The user of a haptic pen clicks with a forefinger, and this part carries the press to a switch inside. Heights count from the pen's axis. The switch's plunger ends at 2.3 mm, moves 0.25 mm and needs 2 N. Above it the pen's barrel has a round well, 7 mm across, with a ledge at 2.75 mm on two sides and a gap at least 3.2 mm wide between them. A rubber sleeve, stretched over the barrel after this part is in, lies at 5.9 mm over the well and has a 5.5 mm hole; its outside is at about 7.3 mm. The finger has to find the part by touch, and it must not fall out or rattle the switch closed. 1,000 are needed a year.

The sleeve goes on last, so it can trap the part, and no clip is needed. I mould it in ABS with a flange 6.6 mm across, too wide for the sleeve's 5.5 mm hole.

The flange's top is flat, at 4.6 mm, and stays 0.3 mm under the rubber at any angle, so the sleeve doesn't press the switch. A top curved to follow the barrel clears the rubber only while the curve lies along the pen, and nothing in the round well stops the part from turning. Past about 19° a curved flange meets the rubber, and at a quarter turn it overlaps it by 0.46 mm, more than the switch's stroke, so the sleeve can hold the switch closed.

The flange's underside is at 3.3 mm. That leaves 0.55 mm to the ledge: 0.25 mm for the stroke and 0.3 mm to spare, so the switch always closes first. The price is that a hard press lands on the switch.

A 2.5 mm foot goes through the gap and stands on the plunger. The 5 mm stem tapers a little, and has about 0.3 mm of room round it in the rubber. It ends at 8.8 mm, about 1.5 mm proud, with its edge rounded 1.8 mm for the fingertip. Two flats on the flange, 5.8 mm apart, give the gate a place inside the well.

The part in FreeCAD (millimetres):

```python
"""Button. It stands on the switch, with play both to the grip above its flange and to the floor below."""

import math
import FreeCAD as App
import Part
from FreeCAD import Vector

DRAFT = 1
GRIP_FROM = 28
BUTTON_AT, BUTTON_D, BUTTON_TOP = 35, 5, 8.8
PEN_BOARD_T = 0.8
SWITCH_H = 1.9
SWITCH_STROKE = 0.25
BARREL_R = 6
BUTTON_FLANGE = 6.6
BUTTON_FLAT = 2.9
BUTTON_FLOOR = 2.75
BUTTON_PLAY = 0.3
BUTTON_UNDER = BUTTON_FLOOR + SWITCH_STROKE + BUTTON_PLAY


def lean(length, angle):
    return length * math.tan(math.radians(angle))


def post(d, z0, z1, draft=0.0):
    """A round that is d across at z0 and runs to z1; draft narrows it on the way."""
    foot, way, high = Vector(0, 0, z0), Vector(0, 0, z1 - z0), abs(z1 - z0)
    if draft:
        solid = Part.makeCone(d / 2, d / 2 - lean(high, draft), high, foot, way)
    else:
        solid = Part.makeCylinder(d / 2, high, foot, way)
    return solid.rotated(Vector(0, 0, 0), Vector(0, 0, 1), 90)  # seam on the y axis, where the flats cut it off the flange


def softened(solid, radius, z):
    """The solid with its edges at height z rounded."""
    return solid.makeFillet(radius, [e for e in solid.Edges if abs(e.BoundBox.ZMin - z) < 0.01 and e.BoundBox.ZLength < 0.01])


def barrel_r(z):
    return BARREL_R - lean(z - GRIP_FROM, 0.6)


flange_top = math.sqrt(barrel_r(BUTTON_AT) ** 2 - (BUTTON_FLANGE / 2) ** 2) - BUTTON_PLAY  # flat, so that it clears the grip however the button turns
between_flats = Part.makeBox(2 * BUTTON_FLANGE, 2 * BUTTON_FLAT, BARREL_R, Vector(-BUTTON_FLANGE, -BUTTON_FLAT, 0))
button = post(BUTTON_FLANGE, BUTTON_UNDER, flange_top, draft=DRAFT).common(between_flats)
button = button.fuse(softened(post(BUTTON_D, BUTTON_UNDER + 0.3, BUTTON_TOP, draft=DRAFT), 1.8, BUTTON_TOP))
button = button.fuse(post(2.5, BUTTON_UNDER, PEN_BOARD_T / 2 + SWITCH_H))

result = button.removeSplitter()
Part.show(result)
```
